Two small diaphragm pumps stand upright in the base of a household dock, and their hum must not rattle its plastic walls. Each needs a holder that goes between the pump and its socket.

- Pump: smooth cylinder, 27 mm in diameter, 60 mm high, 70 g. Its flat end stands on the dock's floor.
- Socket: a round plastic wall on that floor, 30.6 mm inside, 12 mm high, slightly wider at the top.
- The pump must stay put when hoses are pushed on its top or the dock is carried.
- Assembly is by hand from above, without screws or glue.
- The place may get wet.
- Each dock has two, so 800,000 are needed a year.

The gap between pump and socket is 1.8 mm a side. I fill it with a soft TPE sleeve that is too thick for it, 2.1 mm, so that squeeze alone holds the pump.

The bore is 26.2 mm, 3 percent under the pump, so it would grip even without the socket's squeeze. The outside is 30.4 mm, just under the socket's 30.6 mm until the pump spreads it. A taper of 0.6 mm over the lowest 1.5 mm leads it into the socket, and a small flare at the top of the bore leads in the pump.

Assembly by hand sets the outside. Stretched over the pump, the wall is 2.05 mm, and the gap, which widens upward, averages 1.87 mm, so the wall is squeezed by about a tenth. In a TPE of Shore A 30 that presses with about 0.14 MPa on 1,000 mm² of pump, or 140 N. At a friction of 0.5 a push of some 70 N seats the pump, and the grip is still far more than its 70 g need. An outside only 1 mm larger, 31.4 mm, would be squeezed by more than a quarter and press with about 0.4 MPa, or 400 N, and the pump would need a push of some 200 N, too much by hand. The TPE is to be no harder than Shore A 30, as one of Shore A 50 about doubles the push.

The sleeve is 14 mm high, 2 mm more than the socket, so the pump can't touch the socket's rim. It has no floor: the pump's end stands directly on the dock, and the sleeve only damps sideways shaking. That is its weak point, to be judged by ear.

TPE is injection moulded in short cycles, which suits this number, and the plain ring draws straight off its core.

The part in build123d (millimetres):

```python
"""Dock pump boot, in a TPE no harder than Shore A 30."""

import math
from build123d import *

DOCK_PUMP_D = 27
BOOT_T = 1.7  # what the outside adds to the pump's radius; the socket is 30.6 inside
SOCKET_H = 12


def poly(*corners):
    """An outline through corners (x, y) or (x, y, radius)."""
    points, runs = [Vector(c[:2]) for c in corners], []
    for k, corner in enumerate(corners):
        here = points[k]
        if len(corner) < 3 or not corner[2]:
            runs.append([here])
            continue
        back, on = (points[k - 1] - here).normalized(), (points[(k + 1) % len(points)] - here).normalized()
        half = math.radians(back.get_angle(on)) / 2
        reach = corner[2] / math.tan(half)
        runs.append([here + back * reach, here + (back + on).normalized() * corner[2] * (1 / math.sin(half) - 1), here + on * reach])
    edges = []
    for run, following in zip(runs, runs[1:] + runs[:1]):
        if len(run) == 3:
            edges.append(Edge.make_three_point_arc(*run))
        if (following[0] - run[-1]).length > 1e-6:
            edges.append(Edge.make_line(run[-1], following[0]))
    face = Face(Wire(edges))
    return face if face.normal_at().Z > 0 else -face


def turned(*profile, at=(0, 0), arc=(0, 360)):
    """A profile of (radius, z) corners, revolved about an upright axis."""
    solid = revolve(Plane.XZ * poly(*profile), Axis.Z, arc[1] - arc[0], mode=Mode.PRIVATE).solid()
    return Pos(*at) * Rot(0, 0, arc[0]) * solid


d = DOCK_PUMP_D

bore, outer, high = 0.485 * d, d / 2 + BOOT_T, SOCKET_H + 2
with BuildPart() as boot:
    add(turned((bore, 0), (outer - 0.6, 0), (outer, 1.5), (outer, high), (bore + 0.5, high), (bore, high - 1)))

result = boot.part
```
